Design the carrier that joins a wheel's gearmotor to two linear bushings, so that the wheel of a 27 kg laden robot can move 4.5 up and down. 800 a year.

Datum: midway between the rods, at floor level; x along the robot, y outward.
- Rods: upright at x ±44, y 0, with up to 0.2 error in their distance.
- Bushings: 19 body, and a 40 x 25 flange whose underside lies at z 32.6, with two M4 screws 29 apart along x.
- Gearbox: 60 square, inboard of its flange face at y 16; axis at z 70; 50 pilot, 3 long; four M5 on a 70 circle, at 45 degrees.
- Wheel: hub boss from y 21, middle plane at y 44.
- Screws of the rods' foot at x ±70, driven from above.

Worst loads are 132 N upward at the wheel and 6 N m of drive torque. Dusty hall. The bushings must not bind, and nobody will fit them by hand.

The gearbox wants an upright face and the bushings a level one, so the piece is an angle with one bend. It is laser-cut from 3.04 mm DC01 steel, bent, reamed and zinc plated.

The cheek lies on the gearbox's flange, between y 16 and 19. That leaves 2 mm to the hub's boss and matches the 3 mm pilot, which centres in a 50.3 hole. The cheek narrows from 128 to 66 toward its top, where only the gearbox's screws need it. The floor ends at x ±64, so the foot's screws at ±70 stay open from above.

One bushing has a reamed 19 seat. The other sits in a 19.5 hole, follows its own rod by up to 0.25, and is then screwed down into M4 threads. Two tight seats would bind on a 0.2 error.

The floor is weakest along the rods' line: 73 mm of metal between the holes. There 132 N x 44 mm gives about 51 MPa.

The part in build123d (millimetres):

```python
"""Drive slide. About the middle between its rods: an angle whose cheek carries the gearbox and whose floor carries the ball bushings."""

import math
from build123d import *

SKIRT_Z = 14
G11 = 3.04
CLEAR = {3: 3.4, 4: 4.5, 5: 5.5, 8: 8.5}
BASE_TOP = SKIRT_Z + G11
WHEEL_D = 140
AXLE_Z, GEAR_Y = WHEEL_D / 2, 142
GUIDE_X = 44
GUIDE_Y = 126
TRAVEL = 4.5
BUSH_FLOAT = 19.5
GUIDE_FOOT = (156, 32)
SLIDE_X = 64
BUSH_D = 19
BUSH_PILOT = 6
BUSH_PITCH = 29
BUFFER_T = 2
GUIDE_Z = BASE_TOP + G11
BUSH_Z = GUIDE_Z + BUFFER_T + TRAVEL + BUSH_PILOT  # the underside of its flange
WHEEL_UNIT = dict(gearbox=(60, 54), motor=(60, 40), encoder=(40, 12), pilot=50, circle=70, shaft=14, collar=5, spacer=0, reach=26.5, key=(5, 18), ratio=7, lead=180)


def polar(r, angle, about=(0, 0)):
    return about[0] + r * math.cos(math.radians(angle)), about[1] + r * math.sin(math.radians(angle))


def both_ends(points):
    return [(s * x, y) for s in (1, -1) for x, y in points]


def bolts(unit):
    return [polar(unit["circle"] / 2, 45 + 90 * k) for k in range(4)]


def rounded(corners):
    """A face from corners (x, y) or (x, y, radius)."""
    ends = []
    for k, corner in enumerate(corners):
        at, r = Vector(*corner[:2]), corner[2] if len(corner) > 2 else 0
        u, v = ((Vector(*corners[i % len(corners)][:2]) - at).normalized() for i in (k - 1, k + 1))
        half = math.radians(u.get_angle(v)) / 2
        ends.append([at + u * (r / math.tan(half)), at + (u + v).normalized() * (r / math.sin(half) - r), at + v * (r / math.tan(half))] if r else [at])
    edges = [Edge.make_three_point_arc(*e) for e in ends if len(e) == 3]
    edges += [Edge.make_line(a[-1], b[0]) for a, b in zip(ends, ends[1:] + ends[:1]) if (a[-1] - b[0]).length > 1e-6]
    face = Face(Wire.combine(edges)[0])
    return face if face.normal_at().Z > 0 else -face


def folded(path, t):
    """The section of a sheet t thick that lies to the left of a square path, bent at one thickness inside."""
    points = [Vector(*p) for p in path]
    ways = [(b - a).normalized() for a, b in zip(points, points[1:])]
    lefts = [Vector(-w.Y, w.X) * t for w in ways]
    near, far = [path[0]], [tuple(points[0] + lefts[0])[:2]]
    for k in range(1, len(path) - 1):
        turns_left = ways[k - 1].cross(ways[k]).Z > 0
        near.append((*path[k], 2 * t if turns_left else t))
        far.append((*tuple(points[k] + lefts[k - 1] + lefts[k])[:2], t if turns_left else 2 * t))
    return rounded([*near, path[-1], tuple(points[-1] + lefts[-1])[:2], *far[::-1]])


def holes(plane, points, d, depth):
    """Holes in the piece being built, square to a plane and as deep to each side of it."""
    with Locations(*[plane.location * Pos(*p) for p in points]):
        Hole(d / 2, depth)


inner, face, top = -GUIDE_FOOT[1] / 2, GEAR_Y - GUIDE_Y, AXLE_Z + 34
floor, cheek = Plane.XY.offset(BUSH_Z), Plane.XZ.offset(-face)
side = [(SLIDE_X, 0), (SLIDE_X, BUSH_Z + 20, 5), (33, top, 7)]
with BuildPart() as slide:
    extrude(Plane.YZ * folded([(inner, BUSH_Z - G11), (face + G11, BUSH_Z - G11), (face + G11, top)], G11), SLIDE_X, both=True)
    extrude(Plane.XZ * rounded(side + [(-p[0], *p[1:]) for p in side[::-1]]), GUIDE_FOOT[1], both=True, mode=Mode.INTERSECT)
    holes(cheek, [(0, AXLE_Z)], WHEEL_UNIT["pilot"] + 0.3, 4)
    holes(cheek, [(x, AXLE_Z + z) for x, z in bolts(WHEEL_UNIT)], CLEAR[5], 4)
    holes(floor, [(GUIDE_X, 0)], BUSH_D, 4)
    holes(floor, [(-GUIDE_X, 0)], BUSH_FLOAT, 4)
    holes(floor, both_ends([(GUIDE_X + s * BUSH_PITCH / 2, 0) for s in (1, -1)]), 4, 4)

result = slide.part
```
